- Must lead a mower engine's exhaust out through the front grille while the engine rises and falls with the cutting deck.
- Datum: x from the centre line (right negative), y rearward, z up from the ground; mm.
- Exhaust pipe: 32 diameter, axis at x −115, blowing forward. Its mouth moves from y −400, z 378 to y −424, z 288.
- Floor: z 223, with four M5 studs at x −153 and −17, y −528 and −482.
- Cross tube between floor and engine: y −464 to −426, top z 261.
- Grille: back face y −551.5, open from z 246 to 319. A bumper tube crosses above it at z 340 to 374, back to y −533.
- Hot gas, rain, and shaking at 47.5 Hz (2,850 rpm). 500 a year.

The pipe mouth travels 90 mm in height, so a fixed hood that it moves inside replaces any flexible joint. One DC01 sheet of 1.52 mm, laser-cut, with four bends, makes the roof, two sides and two feet.

The duct is 110 mm wide, which leaves about 7 mm between the pipe and the nearer side. The rear opening reaches up to z 408, above the pipe's highest place. The roof then falls to z 319 at the front, which turns the gas down under the bumper tube.

The underside is open. The sides step up over the cross tube and clear it by at least 6 mm; ahead of it they reach the floor. At its lowest, nearly half the pipe's mouth hangs below them, and some gas may escape. The feet turn outward 22 mm, where a spanner can reach, and have 7 mm holes over the studs. It should ring at about 60 Hz, above the engine's 47.5: an estimate, to be tested.

CAD program (build123d, mm):

```python
"""Exhaust duct. The solid's x = 0 is the duct's own middle, which lies at x -85 in the mower; its y and z are the mower's."""

import math
from functools import cache
from build123d import *

SKIN = 1.52
TUBE = 38.1
SEAM = 0.4  # gap at a seam of a folded piece; its weld is left out
STUD_HOLE = 7
SIDES = (1, -1)  # left, right
FRAME_Z = 242
FRAME_LOW = FRAME_Z - TUBE / 2
DUCT_X, DUCT_FOOT = (-140, -30), 22  # leads the exhaust out through the front grille at any height of cut
DUCT = [(-540, 319), (-392, 408), (-392, 300), (-470, 266), (-470, FRAME_LOW), (-540, FRAME_LOW)]  # y, z of its sides
DUCT_STUDS = [(x - s * 13, y) for x, s in zip(DUCT_X, SIDES) for y in (-528, -482)]
X = Vector(1, 0, 0)
Z = Vector(0, 0, 1)


def flip(v, side=-1):
    return Vector(side * v.X, v.Y, v.Z)


def pierce(d, *places, depth=12):
    """Round holes in the open part, each along the z of its place."""
    with Locations(*places):
        Cylinder(d / 2, depth, mode=Mode.SUBTRACT)


def folded(t, out, *facets, r=None, first_r=None):
    """A folded sheet of thickness t from the corners of its outer facets. The first faces the way of out; each later one is bent
    from the first facet before it with which it shares an edge, at inside radius r (first_r for the first bend). Other shared edges are open seams."""
    r, rings, hinges = r or t, [[Vector(p) for p in facet] for facet in facets], []
    radius = lambda j, k: first_r if first_r and j + k == 1 else r
    sides = lambda ring: list(zip(ring, ring[1:] + ring[:1]))
    has = lambda ring, a, b: any((a - p).length + (b - q).length < 1e-4 for p, q in sides(ring))
    facing = lambda ring: sum((p.cross(q) for p, q in sides(ring)), Vector()).normalized()
    if facing(rings[0]).dot(out) < 0:
        rings[0].reverse()
    for k, ring in enumerate(rings[1:], 1):
        j, a, b = next((j, a, b) for j in range(k) for a, b in sides(rings[j]) if has(ring, a, b) or has(ring, b, a))
        if has(ring, a, b):
            ring.reverse()
        hinges.append((j, k, a, b))
    normals, faces, backs = [facing(ring) for ring in rings], [], {}
    for k, (ring, n) in enumerate(zip(rings, normals)):
        face = Face(Wire.make_polygon(ring))
        for i, (a, b) in enumerate(sides(ring)):
            for j in [j for j in range(len(rings)) if has(rings[j], b, a)]:
                way = (b - a).normalized()
                inward, half = n.cross(way), math.tan(math.radians(n.get_angle(normals[j]) / 2))
                convex = normals[j].dot(inward) < 0
                back = backs[k, j] = (radius(j, k) + t * convex) * half if any({j, k} == set(h[:2]) for h in hinges) else t * convex * half + SEAM / 2
                past = []  # the set-back runs out at a corner, and ends in a relief where the edge goes on
                for end, onward, sign in ((a, ring[i - 1] - a, -1), (b, ring[(i + 2) % len(ring)] - b, 1)):
                    rise = onward.dot(inward)
                    past.append(end + way * sign * (max(back * onward.dot(way) * sign / rise, 0) + 0.01 if rise > 0.01 else 1.5 * t))
                face -= Face(Wire.make_polygon([past[0] - inward, past[1] - inward, past[1] + inward * back, past[0] + inward * back]))
        faces.append(face.faces().sort_by(SortBy.AREA)[-1])
    solids = [Solid.extrude(face, -n * t) for face, n in zip(faces, normals)]
    for j, k, a, b in hinges:
        way, n, back = (b - a).normalized(), normals[j], backs[j, k]
        inward = n.cross(way)
        spans = [[(Vector(v) - a).dot(way) for v in faces[i].vertices() if abs((Vector(v) - a).dot(w) - back) < 1e-3] for i, w in ((j, inward), (k, -normals[k].cross(way)))]
        relief = [t * (sum((end - p).length < 1e-4 for h in hinges for p in h[2:]) > 1) for end in (a, b)]
        p, q = (a + inward * back + way * u for u in (max(map(min, spans)) + relief[0], min(map(max, spans)) - relief[1]))
        centre = p - n * (radius(j, k) + t) if normals[k].dot(inward) < 0 else p + n * radius(j, k)
        solids.append(Solid.revolve(Face(Wire.make_polygon([p, q, q - n * t, p - n * t])), n.get_angle(normals[k]), Axis(centre, n.cross(normals[k]))))
    return solids[0].fuse(*solids[1:], tol=1e-4)


def flange(a, b, way, taper=0):
    """The corners of a flange that leaves the edge a to b along way."""
    along = (b - a).normalized() * taper
    return [a, b, b + way - along, a + way + along]


def whole(*left):
    """The corners of a symmetric facet from those on its left side."""
    return [*left, *[flip(p) for p in reversed(left)]]


def twins(*facets):
    return [[flip(p, s) for p in facet] for facet in facets for s in SIDES]


@cache
def make_exhaust_duct():
    side = [Vector((DUCT_X[1] - DUCT_X[0]) / 2, y, z) for y, z in DUCT]
    side[-2:] = [p + Z * SKIN for p in side[-2:]]
    with BuildPart() as duct:
        add(folded(SKIN, Z, whole(*side[:2]), *twins(side, flange(*side[-2:], X * DUCT_FOOT))))
        pierce(STUD_HOLE, *[Pos(x - sum(DUCT_X) / 2, y, FRAME_LOW) for x, y in DUCT_STUDS])
    return duct.part


result = make_exhaust_duct()
```
